When someone tugs a position switch by its cable with 50 N, this piece must hold at least 15 N of it, the potting resin taking the rest, so that the solder joints stay unloaded. It closes an opening in the underside of the switch's PA6 case, 3.2 mm along the cable and 1.8 mm across with 0.4 mm corners, narrowing by 3° inwards, and presses a 2.6 mm PVC cable against the roof of the case. Measured down from the cable's centre, the opening's outer edge is at 1.8 mm and the floor of the slot that holds the switch is at 2.4 mm once the switch is locked. The roof is 1.4 mm above that centre, taken before the cable is pressed up; 40,000 are required a year.

There is no room for a screw, so I weld the clamp in by ultrasound and mould it in PA6, the same plastic as the case.

The plate is 0.6 mm thick and 3.6 mm long at its back, 0.2 mm more than the opening at each end. That excess melts and forms the shear joint. Across the cable it keeps the opening's 1.8 mm, so the thin sides of the case are not forced apart.

Two teeth, each 0.8 mm long at the root and 1.7 mm apart, rise 0.45 mm. They leave 2.15 mm under the roof for the 2.6 mm cable, so they sink 0.45 mm into it. They lie across the cable, so a pull has to drag the PVC over them. I estimate 16 N of grip, only 1 N more than needed, to be tested. Their sides slope by 15°, which helps them out of the mould.

The back lies 1.8 mm below the cable's centre, 0.6 mm clear of the slot floor, so a small gate mark there does no harm.

The model, in CadQuery:

```python
"""Lead clamp. Welded into the belly, it squeezes the lead's jacket against the pocket's roof."""

import cadquery as cq

WINDOW_DRAFT = 3
CLAMP_HOLE = (19.2, 3.2, 1.8)
BELLY_Z, BELLY_HOLE_R = -1.8, 0.4  # the clamp's back and the resin's level
CLAMP_T, TOOTH_W, TOOTH_PITCH, TOOTH_BITE, TOOTH_DRAFT = 0.6, 0.8, 1.7, 0.55, 15  # two teeth; the bite counts from the cable before it rises 0.1 to the roof
CLAMP_SHEAR = 0.2  # interference of the ultrasonic shear joint at each end of the clamp
LEAD_D = 2.6


def belly_plug(x, length, width, height):
    """What fills an opening in the belly; it narrows toward the pocket."""
    outline = cq.Sketch().rect(length, width).vertices().fillet(BELLY_HOLE_R).reset()
    return (
        cq.Workplane("XY", origin=(x, 0, BELLY_Z))
        .placeSketch(outline)
        .extrude(height, taper=WINDOW_DRAFT)
    )


# Its teeth hold about 16 N and the resin on 5 mm of jacket 40 N, before the cores take any pull
x, length, width = CLAMP_HOLE
teeth = (
    cq.Workplane("XY", origin=(x, 0, BELLY_Z + CLAMP_T))
    .rarray(TOOTH_PITCH, 1, 2, 1)
    .rect(TOOTH_W, width - 0.1)
    .extrude(TOOTH_BITE - LEAD_D / 2 - BELLY_Z - CLAMP_T, taper=TOOTH_DRAFT)
)
clamp = belly_plug(x, length + 2 * CLAMP_SHEAR, width, CLAMP_T).union(teeth)

result = clamp
```
